- Function: spreads a nut's pull over the end of a wooden tool handle.
- Seat, taken as datum: the handle's flat end, 31 mm across, with a 13 mm bore in its middle. A 3 mm chamfer widens the handle to 36 mm just in front.
- An 8 mm threaded rod comes out through the centre of the bore.
- On the outer side sits an M8 lock nut, 13 mm across flats, which is tightened again as the wood dries. The rod allows about 2 mm between wood and nut.
- The handle may be pulled with 500 N.
- The palm can touch the rim; rain and damp sheds.
- Yearly need: 40,000.

The nut is no wider across its flats than the bore, so without a plate it would sink into the handle. A flat disc of 2 mm DC01 bridges the bore.

At 31 mm across it covers the whole end face and doesn't stand out past the wood. It bears on 622 mm² of end grain, so a 500 N pull presses with only 0.8 MPa. Bending across the disc comes to roughly 60 MPa, below the yield of this soft sheet.

The 8.4 mm hole clears the rod by 0.2 mm all round. It is also much wider than the sheet is thick, so the punch lasts. Hole and rim are cut in one stroke of a compound die, which keeps them concentric. Tumbling takes the burr off the rim for the palm, and zinc plating guards against damp.

The model, in CadQuery:

```python
"""Butt cap."""

import cadquery as cq

CAP_D, CAP_T, CAP_HOLE = 31, 2, 8.4
outside = CAP_D
hole = CAP_HOLE
thickness = CAP_T

result = (
    cq.Workplane("XY")
    .circle(outside / 2)
    .circle(hole / 2)
    .extrude(thickness)
)
```
